This closes a small quadcopter's battery pack for good, over a soft lithium pouch cell. Datum: aircraft centre, nose −x, heights from the ground.

- Box: ABS, rim at 12.55, walls 1.05 mm, outside 20.1 mm wide from x = −11.5 to 14.5, then a tab 8.8 mm wide to x = 16.2.
- The bay's ceiling is at 13.65.
- Cell: top at 11.9 behind x = −5.5 and at 8.25 ahead of it. It swells by up to 0.65 mm and must not be pressed on.
- Connector socket in the front wall, centred at y = −6.4, 4.4 mm wide: mouth at x = −11.5, rear at −7.2, body top at 11.25. Its flange, 0.5 mm thick, begins 1.15 mm behind the mouth and rises to 11.85. The wall is notched for it, 4.64 mm wide and open at the rim. The lid helps to hold it against about 5 N either way.
- Users must not be able to open it.
- 300,000 a year.

Users must never reach the cell, so the lid is welded by ultrasound, with no screws or clips. A sharp ridge, 0.3 mm high and 0.4 mm wide, runs along the middle of the rim and melts first. The lid is ABS, which welds well.

The plate is 1.0 mm thick and ends at 13.55, just under the ceiling. Nothing hangs from it over the thick part of the cell, which keeps the full 0.65 mm to swell. Three lugs, 0.5 mm deep, locate it: two at the front and one in the tab.

Two features hold the socket. A tongue ahead of its upper flange takes the pull. A lip behind it takes the push. It is weakest level with the socket's top, where 5 N acting about 1.05 mm lower, on a section of 4.4 x 0.93 mm, gives 8 MPa.

The mould is a plain two-plate one, parted at the underside.

The model, in build123d:

```python
"""Battery lid."""

import math
from functools import cache
from build123d import *

WALL = 1.0
DRAFT = 0.6
HUMP_R = 4.9
HUMP_END = 16.2
PLAY = 0.12
PACK_FRONT, PACK_END, PACK_Y, PACK_Z0, PACK_Z1, CASE_WALL = -11.5, 14.5, 9.95, 4.35, 13.55, 1.05
DIRECTOR_H, DIRECTOR_W, LID_LUG_H = 0.3, 0.4, 0.5
POLE_Y = -6.4
POLE_Z = 9.75
SOCKET_L = 4.3
SOCKET_W = 4.4
SOCKET_H = 3.0
FLANGE_X = 1.15


def lean(height):
    return height * math.tan(math.radians(DRAFT))


def level(z):
    return Plane.XY.offset(z)


def both_sides(half):
    return half + [(x, -y, *r) for x, y, *r in reversed(half)]


def rounded(corners):
    """A face through corners (x, y) or (x, y, radius)."""
    if sum(a[0] * b[1] - a[1] * b[0] for a, b in zip(corners, corners[1:] + corners[:1])) < 0:
        corners = corners[::-1]
    points, runs = [Vector(*c[:2]) for c in corners], []
    for k, corner in enumerate(corners):
        p, r = points[k], (*corner, 0)[2]
        a, b = (points[k - 1] - p).normalized(), (points[(k + 1) % len(points)] - p).normalized()
        half = math.acos(a.dot(b)) / 2
        runs.append((p + a * (r / math.tan(half)), p + (a + b).normalized() * (r / math.sin(half) - r), p + b * (r / math.tan(half))))
    with BuildSketch() as sketch:
        with BuildLine():
            for run, following in zip(runs, runs[1:] + runs[:1]):
                if (run[0] - run[2]).length > 1e-6:
                    ThreePointArc(*run)
                if (run[2] - following[0]).length > 1e-6:
                    Line(run[2], following[0])
        make_face()
    return sketch.face()


def box_plan(x0, x1, y, r0, r1):
    return rounded(both_sides([(x0, y, r0), (x1, y, r1)]))


def pack_plan(inset=0.0):
    """The pack seen from above, with the narrower tab at its rear."""
    y, tab = PACK_Y + lean(PACK_Z1 - PACK_Z0) - inset, HUMP_R - 0.5 - inset
    return rounded(both_sides([(PACK_FRONT + inset, y, 1.4 - inset), (PACK_END - inset, y, 1.4 - inset),
                               (PACK_END - inset, tab), (HUMP_END - inset, tab, 1.4 - inset)]))


LID_Z = PACK_Z1 - WALL


def energy_director():
    """A sharp ridge along the middle of the rim, which melts into the case as the lid is welded down."""
    middle = CASE_WALL / 2
    with BuildPart() as p:
        for way, mode in ((-1, Mode.ADD), (1, Mode.SUBTRACT)):
            loft([level(LID_Z) * pack_plan(middle + way * DIRECTOR_W / 2), level(LID_Z - DIRECTOR_H) * pack_plan(middle + way * 0.02)], mode=mode)
    return p.part


@cache
def make_battery_lid():
    """Nothing hangs from it over the thick part of the cell."""
    inner, lip = PACK_Y + lean(PACK_Z1 - PACK_Z0) - CASE_WALL - PLAY / 2, PACK_FRONT + SOCKET_L + 0.05
    with BuildPart() as p:
        extrude(level(LID_Z) * pack_plan(), WALL)
        chamfer(p.faces().sort_by(Axis.Z)[-1].edges(), 0.3)
        add(energy_director())
        # Three lugs locate it: two at the front and one in the tab
        with BuildSketch(level(LID_Z)):
            add(box_plan(PACK_FRONT + CASE_WALL + PLAY / 2, lip, inner, 0.4, 0))
            add(box_plan(PACK_FRONT, lip, inner - CASE_WALL, 0, 0), mode=Mode.SUBTRACT)
            add(box_plan(HUMP_END - 2 * CASE_WALL, HUMP_END - CASE_WALL - PLAY / 2, HUMP_R - 0.5 - CASE_WALL - PLAY / 2, 0, 0.4))
        extrude(amount=-LID_LUG_H)
        # A tongue in the case's notch takes the pull of the socket's upper flange, and a lip behind the socket its push
        with BuildSketch(Plane.XZ.offset(-POLE_Y)):
            top, flange = POLE_Z + SOCKET_H / 2 + 0.05, PACK_FRONT + FLANGE_X - 0.05
            Polygon((PACK_FRONT, LID_Z), (PACK_FRONT + 0.05, top), (flange, top), (flange, LID_Z), align=None)
            Polygon((lip - 0.5, LID_Z), (lip - 0.5, top), (lip, top), (lip, POLE_Z - 0.5), (lip + 0.9, POLE_Z - 0.5), (lip + 0.95, LID_Z), align=None)
        extrude(amount=SOCKET_W / 2, both=True)
    return p.part


result = make_battery_lid()
```
